- Each break in a circuit breaker pole has a chute of nine steel plates that splits the arc. Two of these parts, one along each side, hold the plates apart and insulated from each other.
- The plates are 1.2 mm thick at 2.7 mm pitch. On each side a plate has a tab 6 mm wide that reaches 1.5 mm past its shoulder.
- Measured from the chamber's inner end, the tabs' centres lie at 8.5 mm. Measured from the chamber's fixed-contact side, the first plate lies at 2.2 mm and the last at 23.8 mm.
- Room for one part: 17 mm long, 26.8 mm wide, and 1.6 mm between the plates' shoulders and the chamber wall.
- The stack must hold together while it is handled and slid into the pole.
- An arc of up to 18 kA at 600 V, or 100 kA at 240 V, burns beside it.
- 720,000 a year.

The part has to grip nine tabs at an exact pitch and must not conduct or keep burning. I mould it in flame-retardant PA6 with 30 % glass. One shot forms all nine slots, which suits 720,000 a year.

It is a flat plate, 16.5 × 26.6 mm, which leaves about 0.1 mm a side across the width where the chamber is narrowest, and 0.5 mm in all along the length. At 1.5 mm thick it ends flush with the tabs and keeps 0.1 mm to the wall.

Each slot is 5.94 mm wide for a 6 mm tab, so the 0.06 mm of press holds the stack together. Across the plate's thickness the slot is 1.3 mm for 1.2 mm of steel. That play lets nine tabs enter together despite small pitch errors. Bars of 1.4 mm remain between the slots.

The slots go straight through and both faces are plain, so the same piece serves either side of the chute.

The part in OpenSCAD (millimetres):

```openscad
// Chute cheek. X and Y count from the axis of the pole's rotor:
// the chamber's inner end lies at X = 22, its fixed-contact side at Y = -4.5.

$fn = 96;

FIT = 0.1;
CHAMBER = [22, 40.3, -4.5, 22.5];
PLATE_T = 1.2;
PLATE_X = 30.5;
PLATE_YS = [for (n = [0:8]) -2.3 + 2.7 * n];
TAB = 6;
CHEEK_T = 1.5;
eps = 0.01;

module rect(x0, x1, y0, y1, r = 0) {
    translate([x0 + r, y0 + r])
        offset(r = r)
            square([x1 - x0 - 2 * r, y1 - y0 - 2 * r]);
}

difference() {
    linear_extrude(CHEEK_T)
        rect(CHAMBER[0] + 0.2, CHAMBER[1] - 1.6, CHAMBER[2] + 0.2, CHAMBER[3] - 0.2, r = 0.5);

    for (y = PLATE_YS)  // 0.06 tight on the tabs
        translate([PLATE_X - TAB / 2 + 0.03, y - (PLATE_T + FIT) / 2, -eps])
            cube([TAB - 0.06, PLATE_T + FIT, CHEEK_T + 2 * eps]);
}
```
